Job: the right side of a creature's lower jaw, from the chin to the hinge. Five a year.

Datum: the hinge axis, on the head's centre plane.

At the hinge the rail lies against a washer on the end of the jaw shaft, with its inner face 54 mm from the centre plane. An M4 screw passes on the axis. A second M4, 11 mm forward and 9 mm down, clamps the drive horn to the rail's outer face, which must be 57 mm out.

At the chin two round standoffs tie it to the opposite rail. Their ends are 25.5 mm from the centre plane, and their M3 screws lie 129 mm forward, 11 down, and 104 forward, 15.5 down. Skin lies close over the outside there, so nothing may stand proud.

The skin leaves room to 145 mm forward and 45 mm down. The bite puts 90 N on this rail at the front standoff for a few seconds.

The two ends are parallel but 28.5 mm apart sideways, so the rail is a strip with an S in it. Milling that from a block would waste most of the block. I laser-cut 3 mm sheet and roll two opposite curves of about 60 mm radius. 5052-H32 springs back less than 6061-T6 and is still strong enough.

In side view the rail bows downward. It is about 16 mm deep at the lowest point of the bow, 74 mm behind the load: 90 x 74/133 mm³ = 50 MPa. That takes the rail as straight. The S also twists it, most at its middle, which lies 71 mm behind the load and 14 mm outside it and runs at 40° to the centre plane: 90 x (71 sin 40° - 14 cos 40°) = 3140 N mm. On 16 x 3 mm that is 3140/(0.29 x 16 x 3²) = 75 MPa of shear, as hard on the metal as 1.73 x 75 = 130 MPa of tension. 5052-H32 yields at 160 MPa or more, so the rail holds, with only 30 MPa to spare.

Rolling never lands exactly, so the holes are drilled in a jig after it. The hinge holes are 4.2 mm, close on M4, because they locate the horn. The chin holes are countersunk to keep the screws flush under the skin. A plain 3.4 mm hole between them is spare.

CAD program (build123d, mm):

```python
"""Right jaw rail.

x runs to the back, y up, z to the left from the centre plane; the hinge axis is at x = 17, y = -110.
"""

import math
from functools import cache
from build123d import *

PLATE = 3
CLEAR = {2.2: 2.4, 3: 3.4, 4: 4.5}
SINK = {2.2: 4.4, 3: 6.8, 4: 9}  # countersinks for ISO 7050 and ISO 10642
LEAD_IN = 0.3
CLOSE = 4.2  # holes for M4 screws that locate
JAW_PIVOT = (17, -110)
JAW_SCREW = (6, -119)
CHIN_HALF, ROOT_HALF = 25.5, 54
BEND_X, BEND_L = -80, 78
BEND_ANGLE = 2 * math.degrees(math.atan((ROOT_HALF - CHIN_HALF) / BEND_L))
BEND_R = BEND_L / 2 / math.sin(math.radians(BEND_ANGLE))
RAIL_OUTLINE = [(-117.5, -114.5, 4), (-116.5, -128.5, 5), (-66, -136.5, 60), (-35, -147, 45), (8, -128, 20),
                (28, -113, 6), (20, -100, 6), (6, -107.5, 10), (-6, -109.5, 12), (-38, -132, 30), (-65, -119.5, 35)]
CHIN_HOLES = ((-112, -121), (-87, -125.5))
CHIN_SPARE = (-99.5, -123.3)


def outline(corners):
    """A face through corners (x, y, radius)."""
    with BuildSketch() as sketch:
        with BuildLine():
            FilletPolyline(*[c[:2] for c in corners], radius=[c[2] for c in corners], close=True)
        make_face()
    return sketch.sketch


def reamed(d, depth=None):
    CounterSinkHole(d / 2, d / 2 + LEAD_IN, depth, 90)


def drilled(holes, top):
    """Through holes (place, kind, size) from the face at height top."""
    for place, kind, d in holes:
        with Locations((*place, top)):
            if kind == "sink":
                CounterSinkHole(CLEAR[d] / 2, SINK[d] / 2, counter_sink_angle=90)
            elif kind == "ream":
                reamed(d)
            else:
                Hole((CLEAR[d] if kind == "clear" else d) / 2)


def rail_holes():
    """At the chin, and at the root."""
    return [*[(place, "sink", 3) for place in CHIN_HOLES], (CHIN_SPARE, "clear", 3)], [(place, "drill", CLOSE) for place in (JAW_PIVOT, JAW_SCREW)]


@cache
def make_left_jaw_rail():
    """A strip rolled to an S: narrow at the chin, wide at the hinge."""
    chin, root = CHIN_HALF + PLATE / 2, ROOT_HALF + PLATE / 2
    with BuildPart() as rail:
        with BuildSketch(Plane.XZ.offset(90)):
            with BuildLine():
                start = Line((-120, chin), (BEND_X, chin))
                out = JernArc(start @ 1, start % 1, BEND_R, BEND_ANGLE)
                back = JernArc(out @ 1, out % 1, BEND_R, -BEND_ANGLE)
                Line(back @ 1, (30, root))
                offset(amount=PLATE / 2, side=Side.BOTH)
            make_face()
        extrude(amount=60)
        extrude(outline(RAIL_OUTLINE), 70, dir=(0, 0, 1), mode=Mode.INTERSECT)
        for holes, inside in zip(rail_holes(), (CHIN_HALF, ROOT_HALF)):
            drilled(holes, inside + PLATE)
    return rail.part


part = make_left_jaw_rail()
about = Plane.XY

with BuildPart() as twin:
    add(part)
    mirror(about=about, mode=Mode.REPLACE)

result = twin.part
```
